In a solvent bench, an upright tube leads a fire pipe and two water hoses from the robot's clean room down to the exhausted plenum. The plenum pulls up to 250 Pa and holds stripper and alcohol vapour. The tube's top must be closed round the three lines, or the plenum draws off the clean air that should keep vapour away from the robot's motors.

The tube is 76.2 mm outside and 68.2 mm inside, cut square. From its axis, the fire pipe, 12.7 mm across, stands 22 mm to the front. It is already welded at both ends when the seal goes on. The hoses, also 12.7 mm each, are threaded through afterwards, side by side, centred 8 mm behind the axis. They may shift a little. We need 12 a year.

The fire pipe can't be threaded through a closed hole, because both its ends are already welded. The seal therefore has a 12.7 mm slot from its front edge to the pipe, and slides on from the side. The hoses come later, so they get a plain round hole of 26 mm, just over two hoses side by side.

I cut it from 10 mm closed-cell EPDM foam, which bears alcohol and stripper and gives way when a hose shifts. A laser cuts the outline, hole and slot at once, with no die to pay for at 12 a year.

The disc is 76.2 mm across, the tube's own size, and is glued on the 4 mm rim. Between slot and hole 10.6 mm of foam remains.

It isn't airtight. Small gaps stay beside the hoses and in the slot, about 370 mm² in all, against 3,270 mm² with no seal. At 250 Pa that cuts the leak from roughly 140 to 16 m³/h, to be tested.

CAD program (FreeCAD, mm):

```python
"""Chase seal. Shuts the plenum's suction off from the robot's room, round the fire pipe and the two water hoses."""

import FreeCAD as App
import Part
from FreeCAD import Vector

LINE_D = 12.7
CHASE_D = 76.2
CHASE_AT = (-490, 1135)
CHASE_SEAL_T = 10
CHASE_HOSES_D = 26
CHASE_HOSES_Y = 8
CO2_CHASE_Y = CHASE_AT[1] - 22

pipe_y = CO2_CHASE_Y - CHASE_AT[1]
seal = Part.makeCylinder(CHASE_D / 2, CHASE_SEAL_T)
hoses = Part.makeCylinder(CHASE_HOSES_D / 2, CHASE_SEAL_T, Vector(0, CHASE_HOSES_Y, 0))

# Slot for the fire pipe, round at the pipe and open at the rim
r = LINE_D / 2
slot_end = pipe_y - 2 * LINE_D
arc = Part.Arc(Vector(r, pipe_y, 0), Vector(0, pipe_y + r, 0), Vector(-r, pipe_y, 0))
sides = Part.makePolygon([
    Vector(-r, pipe_y, 0),
    Vector(-r, slot_end, 0),
    Vector(r, slot_end, 0),
    Vector(r, pipe_y, 0),
])
outline = Part.Wire([arc.toShape()] + sides.Edges)
slot = Part.Face(outline).extrude(Vector(0, 0, CHASE_SEAL_T))

result = seal.cut(hoses).cut(slot).removeSplitter()
Part.show(result)
```
